- Job: one of four feet under a 37 g RC aircraft. It softens landings and stops the craft sliding on smooth floors.
- Number needed: 800,000 a year.
- Seat: the flat underside of a plastic motor cage, which must stand 1.7 mm above the ground. Take this face as the datum.
- Hole in the seat: 2.2 mm across, through a 0.9 mm floor, with a 0.3 mm lead-in below.
- Above the floor: a pocket 3.4 mm across, closed by the motor 1.8 mm above the datum. The foot mustn't push on the motor.
- Load: the whole craft may land on one foot, 0.36 N at rest and more on impact.
- Service: the foot is pressed in from below by hand and pulled out again, because a pin through the same hole pushes the motor out.

Grip, softness and a fit that goes in and out by hand all point to rubber. I use natural rubber of 55 Shore A, compression moulded.

The pad is 1.7 mm high, as the ground clearance asks. It narrows from 5.6 mm at the seat to 5 mm, with a 0.6 mm radius at the lower edge. A 2.2 mm stem fills the hole through the 0.9 mm floor, and a 3 mm button above it catches by 0.4 mm all round. The button is 0.8 mm high, so 0.1 mm stays free under the motor. Its chamfer brings the tip down to 1.9 mm, which enters the 2.2 mm hole before the rubber has to squeeze.

The mould parts in a plane through the foot's axis, so the neck behind the button is no undercut and the foot lifts straight out.

CAD program (OpenSCAD, mm):

```openscad
// Foot. It stands on the ground at z = 0; the seat, which is the brief's datum, is at z = 1.7.

$fn = 96;

FOOT_D = 5.6;
FOOT_HIGH = 1.7;
FOOT_TAPER = 10;
FOOT_EDGE = 0.6;
STEM_D = 2.2;
STEM_LONG = 0.9;
BUTTON_D = 3;
BUTTON_HIGH = 0.8;

EDGE_STEPS = 16;

// Half section of the tapered foot, with its lower edge rounded
module foot_profile() {
    low_r = FOOT_D / 2 - FOOT_HIGH * tan(FOOT_TAPER);
    edge_x = low_r + FOOT_EDGE * tan(FOOT_TAPER) - FOOT_EDGE / cos(FOOT_TAPER);
    polygon(concat(
        [[0, 0]],
        [for (i = [0 : EDGE_STEPS])
            let (a = -90 + i * (90 - FOOT_TAPER) / EDGE_STEPS)
            [edge_x + FOOT_EDGE * cos(a), FOOT_EDGE + FOOT_EDGE * sin(a)]],
        [[FOOT_D / 2, FOOT_HIGH], [0, FOOT_HIGH]]
    ));
}

// Half section of the button, with its upper edge chamfered
module button_profile() {
    edge = BUTTON_HIGH - 0.25;
    polygon([
        [0, 0],
        [BUTTON_D / 2, 0],
        [BUTTON_D / 2, BUTTON_HIGH - edge],
        [BUTTON_D / 2 - edge, BUTTON_HIGH],
        [0, BUTTON_HIGH]
    ]);
}

module foot() {
    eps = 0.01;
    rotate_extrude()
        union() {
            foot_profile();
            translate([0, FOOT_HIGH - eps])
                square([STEM_D / 2, STEM_LONG + 2 * eps]);
            translate([0, FOOT_HIGH + STEM_LONG])
                button_profile();
        }
}

foot();
```
